Wanted: a bracket for the gear motor that drives a printer's bridge. Datum: the motor's axis; x positive away from the frame, z up.

The motor weighs 5.3 kg and is 205 long. It has a 90 mm square flange, four M6 threads on a 73.5 mm square and a 34 mm pilot. It hangs on the bracket's front.

The frame's end wall is a flat aluminium plate at x = -123.5, from z = 47 to 127. It can be screwed from inside, but up to z = 67 only before the frame's ledge is butted against it there. Below the wall a bearing and its support fill the space up to x = -71.5 and z = 47, right in the bracket's plane. The floor of the bearing's cover reaches x = -70.5 there, at z = -28 to -25.

A toothed belt runs 31 mm behind the bracket's mid-plane to a shaft at x = -112.5, z = 0. It pulls up to 450 N and needs about 2 mm of adjustment either way. Its guard is screwed to the back at x = 0, z = ±40. An earth terminal is needed. Six a year.

The straight way from motor to wall is blocked by the bearing, so the bracket goes over it. A field of 118 x 98 mm behind the motor flange rises into an arm that reaches the wall above z = 50. It clears the bearing and its support by 3 mm above and 3.5 mm beside, but by only 1.7 mm at the rounded inner corner; it clears the cover's floor by 2.5 mm. It is milled in one piece from 12 mm 6061-T6, with a 7 mm radius in the inner corner.

That corner is the weak section: 45 x 12 mm. The belt bends it in the plate's plane with 450 N x 70 mm and sideways with 450 N x 31 mm. With the motor's weight this comes to about 23 MPa.

Two M6 threads in the wall edge, at z = 60 and 90, hold the bracket; the upper one takes about 1,600 N. The lower one's screw goes in before the ledge covers it, and can't be reached afterwards.

The motor's four slots, 12 x 7, let it slide 3 mm either way, and the 42 mm hole leaves its pilot room. M4 threads take the guard and an M5 the earth stud.

The part in CadQuery (millimetres):

```python
"""Motor plate. Its slots tension the motor's belt; the origin lies on the motor's axis."""

import cadquery as cq

frame_half = 400
end_t = 12
shaft_x = 423
shaft_z = 938
pulley_teeth = 25
belt_pitch = 5
motor_belt_l = 350
motor_dx = (motor_belt_l - pulley_teeth * belt_pitch) / 2
motor_screw = 36.75
motor_plate_screws_z = (998, 1028)
guard_screws = [(0, -40), (0, 40)]
motor_earth = (-80, 75)


def tapped(body, plane, points, m, pitch, depth):
    """Blind threads, drilled two and a half pitches deeper."""
    return (
        body.copyWorkplane(plane)
        .pushPoints(points)
        .circle(m / 2)
        .cutBlind(depth)
        .copyWorkplane(plane)
        .pushPoints(points)
        .circle((m - pitch) / 2)
        .cutBlind(depth + 2.5 * pitch)
    )


wall = frame_half + end_t - shaft_x - motor_dx
plate = (
    cq.Workplane("XZ")
    .polyline([(wall, 50), (-68, 50), (-68, -48), (50, -48), (50, 50), (wall + 40, 102), (wall, 102)])
    .close()
    .extrude(12 / 2, both=True)
    .edges(cq.selectors.NearestToPointSelector((-68, 0, 50)))
    .fillet(7)
)
plate = (
    plate.copyWorkplane(cq.Workplane("XZ"))
    .circle(42 / 2)
    .cutThruAll()
    .copyWorkplane(cq.Workplane("XZ"))
    .rarray(2 * motor_screw, 2 * motor_screw, 2, 2)
    .slot2D(12, 7)
    .cutThruAll()
)
plate = tapped(
    plate,
    cq.Workplane("YZ", origin=(wall, 0, 0)),
    [(0, z - shaft_z) for z in motor_plate_screws_z],
    6,
    1,
    12,
)
plate = (
    plate.copyWorkplane(cq.Workplane("XZ"))
    .pushPoints(guard_screws)
    .circle(4 / 2)
    .cutThruAll()
    .copyWorkplane(cq.Workplane("XZ"))
    .pushPoints([motor_earth])
    .circle(5 / 2)
    .cutThruAll()
)

result = plate
```
